- Shuts an inspection port in the side of a vacuum robot's arm. Technicians open it to gauge a steel band inside.
- Datum: the port's centre, on a flat aluminium wall 7.5 mm thick.
- Port: Ø8.
- Two M3 threads through the wall, 12 mm to either side of the port, along the arm.
- The flat ends 8 mm below the centre, where the edge is rounded; above it goes on for 23.5 mm.
- Nothing may stand out more than 5 mm, screw heads included.
- No pressure difference and no load beyond a careless hand; it needn't seal.
- Must survive frequent removal.
- One on each arm, 200 arms a year.

Since the arm's inside is open to the vacuum anyway, the port needs a lid and not a seal. A flat plate without a gasket does it, and a gasket would only outgas.

I make it 34 × 12 mm. The length gives 5 mm beyond each screw. The width covers the 8 mm port by 2 mm on both sides and stays on the flat, 2 mm short of the rounded edge. Corners of R2 don't catch gloves.

One millimetre of 6061-T6 is enough, as nothing loads it. With a button head of 1.65 mm it stands out less than 3 mm. The two holes are 3.4 mm, plain clearance for M3, so the plate drops on without fitting.

It is cut by laser from sheet, holes included, and tumbled to take off the burr. No machining is needed, which suits so small a piece.

The part in build123d (millimetres):

```python
"""Side plate."""

from build123d import *

M3 = 3
CLEAR = {M3: 3.4}
PORT_PITCH = 24
PLATE_L, PLATE_W, PLATE_T, PLATE_CORNER = 34, 12, 1, 2  # under the two screws on the flank
PORT_HOLES = [(-PORT_PITCH / 2, 0), (PORT_PITCH / 2, 0)]

with BuildPart() as plate:
    with BuildSketch():
        RectangleRounded(PLATE_L, PLATE_W, PLATE_CORNER)
        with Locations(PORT_HOLES):
            Circle(CLEAR[M3] / 2, mode=Mode.SUBTRACT)
    extrude(amount=PLATE_T)

result = plate.part
```
